A 9 g flight camera must look straight ahead through the nose of a drone, and this part fixes it there. All positions are from the lens axis and the nose's outer face; x is to the aircraft's left.

The nose wall is 4 mm thick with a 24.3 mm hole on the axis. Two 2.2 mm thread-forming screws, 6.5 mm long, come in from outside at x 0, 17.5 mm up, and at x −11, 12.5 mm down. Their heads seat 2 mm deep.

The camera body is 19 mm wide and 14 mm long. Its barrel is 14 mm across and 13.5 mm long, and M2 threads enter both sides 6 mm behind the body's front. A plate stands 14.2 mm behind the outer face, with an opening 20 mm square on the axis, widened to 29 mm over the middle 10 mm of its height.

Loads are small. Forty a year.

The barrel sets the aim, so it runs in one long 14.3 mm bore through flange and hood. The 24 mm hood centres the holder in the nose's hole and ends in a cone 5 mm ahead of the face.

Behind the wall, a 2.5 mm flange reaches out to the two screws. Each has a boss 5.5 mm across and 5 mm long, with a 1.8 mm pilot hole, so the thread has 1.65 mm of plastic round it.

Two cheeks, 2.45 mm thick, hold the camera's sides with 0.05 mm clearance each. They are 9 mm high and 24 mm apart outside, and so pass into the opening of the plate behind.

It is printed in PETG, standing on the hood's mouth, which keeps the bore upright and round. The flange takes supports from the bed.

CAD program (FreeCAD, mm):

```python
"""Camera holder. x runs to the aircraft's left, y aft and z up; the lens axis lies at x = 0, z = 43, and the nose's outer face at y = -193."""

import FreeCAD as App
import Part
from FreeCAD import Vector

LEFT, RIGHT = 1, -1
SIDES = (LEFT, RIGHT)
SLIDE = 0.3  # on the diameter of a printed bore that a tube slides into
M2_CLEAR = 2.4
PILOT_22 = 1.8
POD = [(-193, 24.5, 20.5, 65.5), (-183, 29, 15, 70.5), (-168, 32.3, 10, 73.5), (-146, 34.3, 5.5, 75), (-120, 35.3, 2.5, 76.3), (-92, 36, 0.5, 77.3), (-60, 36.3, 0, 78),
       (-30, 36, 0, 77.8), (0, 35, 1, 76.5), (25, 33, 4, 73.5), (50, 29, 11, 68.5), (70, 24, 20, 65), (90, 17.5, 30, 62.5), (112, 11.5, 39, 61)]  # y, half width, keel, roof
NOSE_Y = POD[0][0]
NOSE_T = 4
LENS_Z, HOOD_D, HOOD_L, LENS_D = 43, 24, 5, 14
CAMERA_W = 19
FLANGE_T = 2.5
CAMERA_Y = NOSE_Y + NOSE_T + FLANGE_T
FACE_SCREWS = [(0, 60.5, 4.2), (-11, 30.5, 5.4)]  # x, z, counterbore
X = Vector(1, 0, 0)
Y = Vector(0, 1, 0)


def block(xs, ys, zs):
    """A box between limits."""
    return Part.makeBox(*(abs(b - a) for a, b in (xs, ys, zs)), Vector(min(xs), min(ys), min(zs)))


def span(middle, size):
    return middle - size / 2, middle + size / 2


def rod(start, way, d, length, end_d=None):
    """A round boss or hole from a point along a direction; with end_d, a cone."""
    if end_d is None:
        return Part.makeCylinder(d / 2, length, Vector(start), way)
    return Part.makeCone(d / 2, end_d / 2, length, Vector(start), way)


def bore(start, way, d, length, lead=0.4):
    """A hole with a lead-in chamfer at its mouth."""
    hole = rod(start, way, d, length)
    return hole.fuse(rod(Vector(start) - way * 0.2, way, d + 2 * lead + 0.4, lead + 0.4, d - 0.4))


def slot(a, b, d, thickness):
    """A round-ended bar between two centres, extruded along y."""
    along = (b - a).normalize() * (d / 2)
    across = along.cross(Y)
    edges = [
        Part.LineSegment(a + across, b + across),
        Part.Arc(b + across, b + along, b - across),
        Part.LineSegment(b - across, a - across),
        Part.Arc(a - across, a - along, a + across),
    ]
    return Part.Face(Part.Wire([e.toShape() for e in edges])).extrude(Y * thickness)


back = NOSE_Y + NOSE_T
flange = rod((0, back, LENS_Z), Y, HOOD_D + 2 * 1.8, FLANGE_T)
lugs = []
for x, z, _ in FACE_SCREWS:
    inner = Vector(x * 0.5, back, LENS_Z + (z - LENS_Z) * 0.5)
    lugs.append(slot(inner, Vector(x, back, z), 5.5, FLANGE_T))
flange = flange.multiFuse(lugs).removeSplitter()

bosses = [
    rod((0, back, LENS_Z), -Y, HOOD_D, NOSE_T + 1),
    rod((0, NOSE_Y - 1, LENS_Z), -Y, HOOD_D, HOOD_L - 1, LENS_D + 3),
]
for side in SIDES:  # cheeks
    bosses.append(block((side * (CAMERA_W / 2 + 0.05), side * (CAMERA_W / 2 + 2.5)), (CAMERA_Y, CAMERA_Y + 10), span(LENS_Z, 9)))
for x, z, _ in FACE_SCREWS:
    bosses.append(rod((x, CAMERA_Y, z), Y, 5.5, 5 - FLANGE_T))
holder = flange.multiFuse(bosses)

for x, z, _ in FACE_SCREWS:
    holder = holder.cut(rod((x, back, z), Y, PILOT_22, 5))
holder = holder.cut(bore((0, CAMERA_Y, LENS_Z), -Y, LENS_D + SLIDE, 20))
holder = holder.cut(rod((-HOOD_D, CAMERA_Y + 6, LENS_Z), X, M2_CLEAR, 2 * HOOD_D))

result = holder
Part.show(result)
```
